- Job: closes the front end of a drone's slide-in battery and holds its electrical socket.
- Origin: middle of the pack's front face; y runs into the pack, z up; mm.
- Case: 90 x 73 outside with 6 mm corners and 1.2 mm walls. Its mouth is at y 2, with screw bosses at (±40, 15) and (±40, -27) for 2.2 mm screws.
- Bay: four rails, 3.2 wide, reach in to x ±43.4 at z 23.5 and -19.5. The pack enters this end first, often askew.
- Socket: 28.1 x 10.1 body, 9 long, two corners cut, centred at z -8.5. Its front flange is 31 x 13 and 1.5 thick. Mating pushes it into the pack.
- Two foam cushions, 12 x 16, press on the face at (±36, -11.5) with about 22 N each.
- A 56 x 30 circuit board lies against the inside at z 17.
- 120 a year, used outdoors.

At this volume a flat plate with a socket seat suits sintered PA12, with no tool to pay for.

The plate is 2 mm thick. Its front edge has a 1.4 mm chamfer, which leads a skewed pack into the bay, and four notches 3.6 mm wide and 2 mm deep let the rails past. Two lips on the inside stand 0.2 mm clear of the case walls and set the cap's height before the screws go in.

Mating drives the socket inward, so its flange sits in a 1.5 mm counterbore and rests on a shoulder. The glue then only keeps it from coming out. A collar 2.75 mm thick runs back to y 6 and guides the socket's body. Its 28.5 x 10.5 mm hole clears the body by 0.2 mm a side, the same as round the flange. Sintered PA12 can stray by 0.3 mm over this width: with 0.05 mm a side, 0.1 mm in all, some sockets would not go in, while 0.4 mm in all still leaves 0.1 mm.

Two panels in the front are sunk 0.8 mm, one over and one under the socket. They end short of the cushions, which press on the full 2 mm.

The model, in CadQuery:

```python
"""Battery cap."""

import cadquery as cq

SIDES = (1, -1)
PACK_W = 90
PACK_H = 73
PACK_EDGE = 6
PACK_WALL = 1.2
PACK_CAP_T = 2
RAIL_Z = (23.5, -19.5)
RAIL_W = 3.6
RAIL_DEPTH = 2
PACK_SCREWS = [(s * 40, z) for z in (15, -27) for s in SIDES]
PLUG_Z = -8.5
PLUG_SIZE = (28, 10)
SOCKET_FLANGE = 1.5
CAP_PANELS = [(17, (70, 30)), (-26, (66, 12))]
CAP_CHAMFER = 1.4


def across(y):
    """The workplane at y, with x to the right and z up; it faces -y, out of the pack's front."""
    return cq.Workplane("XZ", origin=(0, y, 0))


def plug(grow, y, depth):
    """The blade connector's section, keyed by two cut corners, extruded from y towards the front."""
    w, h = PLUG_SIZE[0] / 2 + grow, PLUG_SIZE[1] / 2 + grow
    return (
        across(y)
        .center(0, PLUG_Z)
        .polyline([(-w, -h), (w, -h), (w, h - 2), (w - 2, h), (2 - w, h), (-w, h - 2)])
        .close()
        .extrude(depth)
    )


cap = (
    across(PACK_CAP_T)
    .rect(PACK_W, PACK_H)
    .extrude(PACK_CAP_T)
    .edges("|Y")
    .fillet(PACK_EDGE)
    .faces("<Y")
    .edges()
    .chamfer(CAP_CHAMFER)
)

rails = (
    across(PACK_CAP_T)
    .pushPoints([(side * (PACK_W / 2 - RAIL_DEPTH / 2 + 0.25), z) for z in RAIL_Z for side in SIDES])
    .rect(RAIL_DEPTH + 0.5, RAIL_W)
    .extrude(PACK_CAP_T)
)
screws = across(PACK_CAP_T).pushPoints(PACK_SCREWS).circle(1.3).extrude(PACK_CAP_T)
cap = cap.cut(rails).cut(screws)

for z, size in CAP_PANELS:  # sunk panels over and under the socket
    panel = across(0).center(0, z).rect(*size).extrude(PACK_WALL - PACK_CAP_T).edges("|Y").fillet(4)
    cap = cap.cut(panel)

lips = (
    across(PACK_CAP_T)
    .pushPoints([(0, side * (PACK_H / 2 - PACK_WALL - 0.9)) for side in SIDES])
    .rect(50, 1.4)
    .extrude(-3)
)
cap = cap.union(lips)

# a seat with a shoulder for the socket, 0.2 clear a side
cap = (
    cap.union(plug(3, 6, 5))
    .cut(plug(0.25, 6, 6))
    .cut(plug(SOCKET_FLANGE + 0.2, SOCKET_FLANGE, SOCKET_FLANGE))
)

result = cap
```
